Three of a six-legged toy's legs are carried round together by one part, which hangs on two cranks beside the gearbox and never turns. Datum: the toy's centre line, at the height of the crank axes.

- Cranks: 10 mm across, 15.9 mm apart fore and aft, 2.5 mm throw. Room for this part on them lies between 9.35 and 12.35 mm to the left.
- Leg links: three, 120 degrees apart with one straight ahead, pivoting upright 38 mm from the centre. Each is 5.7 mm high with a 5.7 mm bore, seats 21.6 mm below datum, and is kept on by a 2.3 mm screw with an 8 mm head.
- Ribs of the floor below, 23.8 mm from the centre, top out 28.4 mm below datum and may catch an overloaded arm.
- A child's 67 N downward pull acts 17.5 mm beyond a pivot.
- 200,000 a year.

The pull decides the section. It bends an arm over the floor's rib with a lever of 38 + 17.5 - 23.8 = 31.7 mm. The arm tapers from 11 to 9 mm in width and is 3.8 mm thick, so at the rib it sees 67 x 31.7/23.5 = 90 MPa. That rules out ABS, so the part is moulded in nylon with 30% glass.

At the bottom of the crank's circle the arms pass 0.5 mm above the ribs. In normal walking they never touch, and under a pull they soon do.

Each link turns on a 5.6 mm post, 5.9 mm high, so the screw's head clamps the post and leaves the link 0.2 mm free. The post sees about 69 MPa.

A 2.8 mm upright plate reaches the cranks, with 0.2 mm of float in its room. Its two eyes are bored 10.14 mm. A rounded pad joins its foot to the root of one arm.

The part in FreeCAD (millimetres):

```python
"""Lower spider."""

import math
import FreeCAD as App
import Part
from FreeCAD import Vector

WALL = 1.5
RUN = 0.1  # in the greased bearings of gears and legs, where more would let the teeth part and the feet trail
Z = Vector(0, 0, 1)
SCREW_PILOT = 1.85
LEGS = 6
POST_R = 38
LINK_Z = 30.3
LINK_H = 5.8
SPIDER_T = 3.8
SPIDER_ROOT = 11
SPIDER_ARM = 9
POST_D = 5.6
PLATE_T = 2.8
EYE_R = 6.6
UPRIGHT = (6, 15.9)
MODULE = 0.5
WHEEL = 28
PINION = 10
CENTRES = MODULE * (WHEEL + PINION) / 2
SPREAD = 6 * 360 / (WHEEL + PINION)  # puts both crank gears in the same phase
CRANK_Y, CRANK_Z = CENTRES * math.sin(math.radians(SPREAD)), 49
CASE_IN = 7.85
CASE_X = CASE_IN + WALL
CRANK_D = 10
END_PLAY = 0.07
HANGER_IN = CASE_X + END_PLAY


def sin(a):
    return math.sin(math.radians(a))


def cos(a):
    return math.cos(math.radians(a))


def tan(a):
    return math.tan(math.radians(a))


def peg(at, way, d, length, draft=0.6):
    """A boss, pin or hole that starts with diameter d and narrows along way (a negative draft widens it)."""
    return Part.makeCone(d / 2, d / 2 - length * tan(draft), length, at, way)


def lead_in(at, way, d, size=0.3):
    """The chamfer at the mouth of a hole of diameter d."""
    return Part.makeCone(d / 2 + size, d / 2 - 0.1, size + 0.1, at, way)


def nosed(at, way, d, length):
    """A peg with a lead-in at its tip."""
    tip = length - 0.3
    shank = Part.makeCylinder(d / 2, tip, at, way)
    return shank.fuse(Part.makeCone(d / 2, d / 2 - 0.3, 0.3, at + way * tip, way))


def leg_spot(r, k):
    """x and y at radius r toward leg k; half steps lie between the legs."""
    return r * sin(360 / LEGS * k), -r * cos(360 / LEGS * k)


def spider_face(way):
    """The height, from the eyes, of the face that carries a spider's posts: they point up (1) or down (-1)."""
    return LINK_Z - way * LINK_H / 2 - CRANK_Z


def arms_outline(z, inset):
    """The outline of the three arms at height z, with its sides moved in by inset."""
    slope = (SPIDER_ROOT - SPIDER_ARM) / 2 / POST_R
    crotch = (SPIDER_ROOT / 2 - inset) / (sin(60) + slope * cos(60))
    half = SPIDER_ARM / 2 - inset
    points = []
    for a in (-90, 30, 150):
        for side in (-half, half):
            points.append(Vector(POST_R * cos(a) - side * sin(a), POST_R * sin(a) + side * cos(a), z))
        points.append(Vector(crotch * cos(a + 60), crotch * sin(a + 60), z))
    return Part.makePolygon(points + points[:1])


def pad_outline(z, inset):
    """The rounded rectangle under the upright at height z, with its sides moved in by inset."""
    cx, cy = HANGER_IN + PLATE_T / 2, sum(UPRIGHT) / 2 - 0.5
    dx, dy = 6 / 2 - 1.5, (UPRIGHT[1] - UPRIGHT[0] + 2.6) / 2 - 1.5
    core = Part.makePolygon([
        Vector(cx - dx, cy - dy, z),
        Vector(cx + dx, cy - dy, z),
        Vector(cx + dx, cy + dy, z),
        Vector(cx - dx, cy + dy, z),
        Vector(cx - dx, cy - dy, z),
    ])
    return core.makeOffset2D(1.5 - inset).Wires[0]


way = 1

face, x = spider_face(way), HANGER_IN
low = face - SPIDER_T * (way > 0)

# Hanger
X = Vector(1, 0, 0)
eyes = [Part.makeCylinder(EYE_R, PLATE_T, Vector(x, y, 0), X) for y in (CRANK_Y, -CRANK_Y)]
bores = [Part.makeCylinder((CRANK_D + RUN) / 2 + 0.02, PLATE_T + 2, Vector(x - 1, y, 0), X) for y in (CRANK_Y, -CRANK_Y)]
web_h = 2 * EYE_R - 3.4
web = Part.makeBox(PLATE_T, 2 * CRANK_Y, web_h, Vector(x, -CRANK_Y, -1.4 - web_h / 2))
corners = [
    (UPRIGHT[0], low + 1),
    (UPRIGHT[1], low + 1),
    (UPRIGHT[1], -8),
    (CRANK_Y + EYE_R - 1, -2),
    (UPRIGHT[0], -2),
    (UPRIGHT[0], low + 1),
]
upright = Part.Face(Part.makePolygon([Vector(x, y, z) for y, z in corners])).extrude(X * PLATE_T)
hanger = web.multiFuse(eyes + [upright]).cut(bores).removeSplitter()

# Spider, narrowing downward
top = low + SPIDER_T
inset = SPIDER_T * tan(1)
arms = Part.makeLoft([arms_outline(low, inset), arms_outline(top, 0)], True, True)
pad = Part.makeLoft([pad_outline(low, inset), pad_outline(top, 0)], True, True)
end_r = SPIDER_ARM / 2 + 0.05
bodies, holes = [pad, hanger], []
for k in (0, 2, 4):
    spot = leg_spot(POST_R, k)
    tip = Vector(*spot, face + way * (LINK_H + 0.1))
    bodies.append(Part.makeCone(end_r - inset, end_r, SPIDER_T, Vector(*spot, low)))
    bodies.append(nosed(Vector(*spot, face), Z * way, POST_D, LINK_H + 0.1))
    holes += [peg(tip, Z * -way, SCREW_PILOT + 0.05, LINK_H + 1.7), lead_in(tip, Z * -way, SCREW_PILOT)]

result = arms.multiFuse(bodies).cut(holes).removeSplitter()
Part.show(result)
```
